Enamelled wire must not touch the steel core of our five-slot rotor. Two identical pieces, one pushed in from each end, should cover it. Zero is the core's end face, outward positive.

The core is 22 mm long and 23.2 mm across. Its teeth are 3 mm wide. The slots run from 4.2 to 10.2 mm radius with 0.9 mm corners and a 2 mm mouth, through which 0.2 mm wire is wound. The shaft is 3.17 mm. Magnets with a 24.2 mm bore reach 2 mm past the core.

At one end the commutator butts against the piece at 5.8 mm. It carries a dog 1.6 mm wide and 1 mm long that must be held in line with a slot. At the other end a thrust washer runs at 5.8 mm. The coils' ends pile up between and must not spread outward. Supply is 24 V, and 100,000 pieces are needed yearly.

PA6 is tough enough to be pushed over steel edges, and it flows into thin walls. At 24 V the liner's 0.6 mm is set by moulding, not by insulation.

Five liners go 10.9 mm into the slots. Two mouldings therefore meet in the middle with 0.2 mm to spare, which allows each liner 0.1 mm of excess length. It does not cover a core made up by count: 44 sheets only 0.005 mm thin make it 0.22 mm short, and the liners then hold the discs off it. The core must be made up by length, with a sheet added whenever it would come out under 22 mm. The gap then grows to about 0.7 mm at most, which the taut wire bridges. The liners have 0.5° of draft and stay open at the slot's mouth for the wire.

A 0.8 mm disc covers the core's end. At its rim, guards 2 mm high keep the coils' ends from spreading towards the magnets. The rim is 22 mm across, inside the core's diameter.

A sleeve 5.2 mm across keeps wire off the shaft and ends at 5.8 mm, where commutator or washer rests. Its 3.1 mm bore grips the shaft. A notch 1.66 mm wide, in line with a slot, takes the dog.

CAD program (CadQuery, mm):

```python
"""Insulator. Lies on the stack's end at z = 0: liners go half way through the slots, sleeve and guards hold the coils' ends."""

from math import asin, cos, radians, sin, tan
import cadquery as cq

LEAD_IN, BLEND = 0.3, 0.3
SLOTS = 5
LAMINATIONS = 44
LAMINATION_T = 0.5
ROTOR_D = 23.2
YOKE_R = 4.2
SHOE_R = 10.2
TOOTH_W = 3
SLOT_MOUTH = 2
INSULATOR_D, INSULATOR_T, GUARD_H = 22, 0.8, 2
LINER_T, LINER_DRAFT, LINER_GAP = 0.6, 0.5, 0.2  # the two insulators' liners meet in the middle of the stack
SLEEVE_D, SLEEVE_L, PLASTIC_BORE = 5.2, 5.8, 3.1
DOG_W, DOG_L, DOG_PLAY, DOG_ROOM = 1.6, 1, 0.06, 0.2  # the commutator's dog lies in a notch of the sleeve, and times the bars to the slots
SLOT_ANGLES = [k * 360 / SLOTS for k in range(SLOTS)]
TOOTH_ANGLE = 180 / SLOTS
STACK_L = LAMINATIONS * LAMINATION_T
LINER_L = (STACK_L - LINER_GAP) / 2


def slope(height, angle):
    return height * tan(radians(angle))


def outline(corners):
    """A closed sketch through corners (u, v) or (u, v, corner radius)."""
    points = [corner[:2] for corner in corners]
    sketch = cq.Sketch().polygon(points + points[:1])
    for u, v, radius in [corner for corner in corners if len(corner) == 3]:
        sketch = sketch.reset().vertices(cq.selectors.NearestToPointSelector((u, v, 0))).fillet(radius)
    return sketch.reset()


def slot_outline(inset=0.0):
    """The winding slot on +x without its mouth, drawn in by inset."""
    inner_r, outer_r = YOKE_R + inset, SHOE_R - inset

    def corner(radius):
        angle = radians(TOOTH_ANGLE) - asin((TOOTH_W / 2 + inset) / radius)
        return radius * cos(angle), radius * sin(angle)

    (xi, yi), (xo, yo) = corner(inner_r), corner(outer_r)
    return (
        cq.Sketch()
        .segment((xi, -yi), (xo, -yo))
        .arc((xo, -yo), (outer_r, 0), (xo, yo))
        .segment((xo, yo), (xi, yi))
        .arc((xi, yi), (inner_r, 0), (xi, -yi))
        .assemble()
        .vertices()
        .fillet(0.9 - inset)
        .reset()
    )


def slot_plug(inset=0.0):
    """The slot on +x from z = 0 down to the liner's end, with the liner's draft."""
    end = slot_outline(inset + slope(LINER_L, LINER_DRAFT))
    return cq.Workplane().placeSketch(slot_outline(inset), end.moved(cq.Location(cq.Vector(0, 0, -LINER_L)))).loft()


def winding_room():
    """What the insulator leaves of the slot on +x."""
    mouth_l = ROTOR_D / 2 - SHOE_R + 2.6
    mouth = cq.Workplane(origin=(SHOE_R - 2 + mouth_l / 2, 0, 0))
    upper = (
        cq.Workplane()
        .placeSketch(slot_outline(LINER_T))
        .extrude(INSULATOR_T + GUARD_H)
        .union(mouth.box(mouth_l, SLOT_MOUTH, INSULATOR_T + GUARD_H, centered=(True, True, False)))
    )
    lower = slot_plug(LINER_T).union(mouth.rect(mouth_l, SLOT_MOUTH).extrude(-LINER_L, taper=LINER_DRAFT))
    return upper.union(lower)


room = winding_room()
liner = slot_plug()
profile = outline([(PLASTIC_BORE / 2 + 0.15, 0), (INSULATOR_D / 2, 0), (INSULATOR_D / 2, INSULATOR_T + GUARD_H), (SHOE_R, INSULATOR_T + GUARD_H),
                   (SHOE_R, INSULATOR_T, BLEND), (SLEEVE_D / 2, INSULATOR_T, 0.2), (SLEEVE_D / 2 - slope(SLEEVE_L, 1), SLEEVE_L),
                   (PLASTIC_BORE / 2, SLEEVE_L), (PLASTIC_BORE / 2, LEAD_IN)])
insulator = cq.Workplane("XZ").placeSketch(profile).revolve(360, (0, 0, 0), (0, 1, 0))
for angle in SLOT_ANGLES:
    insulator = insulator.union(liner.rotate((0, 0, 0), (0, 0, 1), angle))
    insulator = insulator.cut(room.rotate((0, 0, 0), (0, 0, 1), angle))

# notch for the commutator's dog
notch = cq.Workplane(origin=(0, 0, SLEEVE_L - DOG_L - DOG_ROOM)).box(
    SLEEVE_D, DOG_W + DOG_PLAY, DOG_L + DOG_ROOM, centered=(False, True, False)
)

result = insulator.cut(notch)
```
